The cap covers the outer end of a walking robot's left hip, the widest point of its pelvis, where it takes knocks. Datum: the hip pitch axis at the outer face of the hip plate; x rear, y up, z outward, mm.
- The plate is 16 thick: a disc of 138 with a neck 60 wide that rises to y 112. It has four M3 threads on a 112 circle, at 45° to the axes.
- Behind the neck, an arm 60 wide runs inward between y 70 and 112.
- Behind the disc sits a drive of 132 diameter. Its two plugs leave to the rear, 37 wide together, between z -24 and -13.5; the larger reaches 84 from the axis, the smaller 75.
- The thigh swings ±90° below and comes out to z -33.
- The cap comes off from outside with a hex key.
- 20 a year.

Plate, arm and drive all have to disappear under one piece, so the cap is a 152 mm dish with an upright tab. The dish's rim ends at z -26, which hides the joint between plate and drive and still leaves 7 mm to the thigh. The tab goes back to z -40 and wraps the end of the arm with 1 mm of play.

It is sintered from PA12 and painted. The rim is 2.5 mm thick. The face takes the knocks and is 5.7 mm thick, except under a ring groove 3 mm deep and toward its sloping edge, where it thins to 2.4 mm.

Four low pads touch the plate, so the rest of the face stands 0.3 mm off it. The M3 heads sit on 3 mm floors, below the surface. At the rear, a notch 41 mm wide in the rim lets the 37 mm pair of plugs out, so they can be pulled with the cap on: the larger by hand, the smaller with pliers, because it ends level with the rim.

The part in build123d (millimetres):

```python
"""Left hip cap."""

import math
from collections import namedtuple
from functools import cache
from build123d import *

CLEAR = {2.5: 2.9, 3: 3.4, 4: 4.5, 5: 5.5, 6: 6.6}
Drive = namedtuple("Drive", "name d circle screw front_d front_circle race race_width gear gear_length stages motor poles gap_d yoke_d stack room journal out_circle out_screw "
                            "pilot dowel hub_circle hub_screw peg sun_shank cup_bore board lead_hole lead_circle fin_depth ports kin own", defaults=(None, ()))
Stage = namedtuple("Stage", "ratio planets face")
Port = namedtuple("Port", "width height inset reach row pins")
XT30 = Port(13.5, 5.4, 12, 19, 10.4, ((2.5, 2), (7.5, 2), (10.5, 0.7), (12.3, 0.7)))          # XT30(2+2), 15 A lasting, 30 A peak
XT90 = Port(23, 10.4, 20, 28, 16, ((6.05, 3.8), (16.95, 3.8), (10.5, 0.7), (12.5, 0.7)))      # XT90(2+2), 45 A lasting, 90 A peak
LARGE = Drive("Large", d=132, circle=123, screw=5, front_d=132, front_circle=123, race=(90, 106), race_width=8, gear=102, gear_length=15, stages=(Stage(4, 5, 6), Stage(4.5, 3, 2.5)),
              motor=114, poles=28, gap_d=90, yoke_d=78, stack=21, room=28, journal=(17, 26), out_circle=70, out_screw=6, pilot=24, dowel=5,
              hub_circle=50, hub_screw=5, peg=8, sun_shank=12, cup_bore=113, board=112, lead_hole=3.6, lead_circle=94, fin_depth=6.5, ports=(XT90, XT30))
PORT_GAP = 0.5
ARM_TOP = 112
ARM_HALF = 30
HIP_PLATE = 16
HIP_CAP_D, HIP_CAP_DEPTH, HIP_CAP_CIRCLE = 152, 32, 112
WALL = 2.5
BOSS_D = 11
WELL_D = 6.6
BOSS_FLOOR = 3
AXES = {"x": Vector(1, 0, 0), "y": Vector(0, 1, 0), "z": Vector(0, 0, 1)}
FAR = 1000


def polar(r, angle, u=0, v=0):
    return u + r * math.cos(math.radians(angle)), v + r * math.sin(math.radians(angle))


def pattern(circle, count=6, first=30, u=0, v=0):
    """Points on a bolt circle."""
    return [polar(circle / 2, first + 360 * k / count, u, v) for k in range(count)]


def outline(corners):
    """A sketch through corners (u, v), or (u, v, radius) where they are rounded."""
    points, runs = [Vector(c[0], c[1]) for c in corners], []
    for k, corner in enumerate(corners):
        p, r = points[k], corner[2] if len(corner) > 2 else 0
        a, b = (points[k - 1] - p).normalized(), (points[(k + 1) % len(points)] - p).normalized()
        half = math.radians(a.get_angle(b)) / 2
        runs.append((p + a * r / math.tan(half), p + (a + b).normalized() * (r / math.sin(half) - r), p + b * r / math.tan(half)) if r else (p,))
    return joined(runs)


def around(circles):
    """A sketch drawn taut round circles (u, v, radius), anticlockwise; a negative radius is a hollow."""
    normals, runs = [], []
    for (u, v, r), (p, q, s) in zip(circles, [*circles[1:], circles[0]]):
        normals.append(math.degrees(math.atan2(q - v, p - u) - math.acos((r - s) / math.hypot(p - u, q - v))))
    for k, (u, v, r) in enumerate(circles):
        turn = (normals[k] - normals[k - 1]) % 360 - 360 * (r < 0)
        runs.append([Vector(polar(r, normals[k - 1] + turn * f, u, v)) for f in ((0, 0.5, 1) if r else (0,))])
    return joined(runs)


def joined(runs):
    """Corner points and three-point arcs, closed by lines."""
    edges = []
    for run, following in zip(runs, [*runs[1:], runs[0]]):
        if len(run) == 3:
            edges.append(Edge.make_three_point_arc(*run))
        if (following[0] - run[-1]).length > 1e-6:
            edges.append(Edge.make_line(run[-1], following[0]))
    return Face(Wire(edges))


def disc(d, u=0, v=0):
    return Face(Wire.make_circle(d / 2, Plane(origin=(u, v, 0))))


def panel(u0, u1, v0, v1, r=0):
    return outline([(u0, v0, r), (u1, v0, r), (u1, v1, r), (u0, v1, r)])


def across(axis, at):
    """The sketch plane square to an axis: it carries (y, z), (x, z) or (x, y)."""
    return {"x": Plane.YZ.offset(at), "y": Plane.XZ.offset(-at), "z": Plane.XY.offset(at)}[axis]


def pad(axis, start, end, *sketches, mode=Mode.ADD):
    extrude([across(axis, start) * s for s in sketches], amount=end - start, dir=AXES[axis], mode=mode)


def pocket(axis, start, end, *sketches):
    pad(axis, start, end, *sketches, mode=Mode.SUBTRACT)


def holes(axis, start, end, d, spots=((0, 0),)):
    pocket(axis, start, end, *[disc(d, *spot) for spot in spots])


def spun(corners, at=Location()):
    """A body of revolution about z, from corners (radius, z, rounding)."""
    return at * Solid.revolve(Plane.XZ * outline(corners), 360, Axis.Z)


def socket_half(size):
    return (sum(port.width for port in size.ports) + PORT_GAP) / 2


def hip_outline(grow=0):
    """A disc on the pitch axis with an upright neck."""
    hollow, corner = ARM_HALF + 12, ARM_HALF - 1
    return around([(0, 0, LARGE.d / 2 + 3 + grow), (hollow, 72, grow - 12), (corner, ARM_TOP - 1, 1 + grow), (-corner, ARM_TOP - 1, 1 + grow), (-hollow, 72, grow - 12)])


def cap_face(x, ring):
    """The face of a round cap: a centre disc inside a shallow ring groove."""
    return [(ring + 4, x, 3), (ring, x - 3, 2), (ring - 4, x - 3, 2), (ring - 8, x, 3), (0, x)]


@cache
def make_left_hip_cap():
    """Built on the outer face of the hip plate, with z outward and the tab along y."""
    r, face = HIP_CAP_D / 2, 6
    rim = face - HIP_CAP_DEPTH
    with BuildPart() as cap:
        pad("z", rim - 14, face - 3, hip_outline(WALL + 1))
        fillet(cap.faces().sort_by(Axis.Z)[-1].edges(), 3)
        add(spun([(0, rim), (r, rim), (r, -1, 8), (r - 12, face, 8), *cap_face(face, 49)]))
        pocket("z", rim - 14, 0.3, hip_outline(1))
        holes("z", rim, -4, HIP_CAP_D - 2 * WALL)
        holes("z", rim - 30, rim, HIP_CAP_D + 8)
        pocket("x", 0, FAR, panel(-socket_half(LARGE) - 2, socket_half(LARGE) + 2, rim - 4, 4 - HIP_PLATE, 3))      # for the plugs
        pad("z", 0, 1, *[disc(BOSS_D, *spot) for spot in pattern(HIP_CAP_CIRCLE, 4, 45)])
        holes("z", 0, face, CLEAR[3], pattern(HIP_CAP_CIRCLE, 4, 45))
        holes("z", BOSS_FLOOR, face + 1, WELL_D, pattern(HIP_CAP_CIRCLE, 4, 45))
    return cap.part


result = make_left_hip_cap()
```
